- Cross bar of a hand latch that locks a folding drone arm. It hooks behind two prongs and passes the latch's pull to them.
- Datum: the bar's axis, upright; the pull acts along +x.
- Prongs: an open saddle of 5.2 mm radius on the +x side, about 8 mm wide across the pull and 16 mm high in all, with a 7 mm slot across its middle.
- An M5 bolt runs along x through the slot and through this part, which must slide freely on it.
- Disc springs, 12 mm outside and 5.2 mm inside, press on its −x side with 1 kN, bearing at their inner edge.
- As the lever moves, the bolt swings and the bar rolls in the saddle, then leaves it sideways.
- Wet, greased, opened daily.
- 1,200 needed each year.

The saddle wants a round bar and the springs want a flat one, so the part is a round with one side milled away.

I saw 10 mm stainless 303 bar to 16 mm, the full height of the prongs. The 5 mm radius rolls in the 5.2 mm saddle without jamming. With 4.5 mm on each prong, the pressure is 1,000 / (9 × 8) = 14 MPa, which suits a greased joint.

The flat lies 2 mm behind the axis and leaves the bar 7 mm thick. It is 9.2 mm wide, enough for the inner edge of the springs all round the hole. Cutting deeper would weaken the section beside the hole, where the bar bends.

The cross hole is 5.2 mm, so the bar slides on the M5 bolt but cannot tip far. After milling, the bars are tumbled to take the burrs off the rolling face, then blackened.

The model, in FreeCAD:

```python
"""Toggle bar."""

import FreeCAD as App
import Part
from FreeCAD import Vector

SPRING_BORE = 5.2
HOOK_W = 16
TOGGLE_D = 10
TOGGLE_T = 7


def bar(start, end, d):
    """A cylinder from one point to another."""
    start, end = Vector(start), Vector(end)
    return Part.makeCylinder(d / 2, (end - start).Length, start, end - start)


def block(xs, ys, zs):
    """A box between two values on each axis."""
    low, high = zip(*map(sorted, (xs, ys, zs)))
    return Part.makeBox(*(b - a for a, b in zip(low, high)), Vector(*low))


# Rides on the eye bolt, which runs along x; its round side lies in the hook, and the springs bear on its flat
toggle = Part.makeCylinder(TOGGLE_D / 2, HOOK_W, Vector(0, 0, -HOOK_W / 2))
toggle = toggle.cut(block((-TOGGLE_D, TOGGLE_D / 2 - TOGGLE_T), (-TOGGLE_D, TOGGLE_D), (-HOOK_W, HOOK_W)))
toggle = toggle.cut(bar((-TOGGLE_D, 0, 0), (TOGGLE_D, 0, 0), SPRING_BORE))

result = toggle.removeSplitter()
Part.show(result)
```
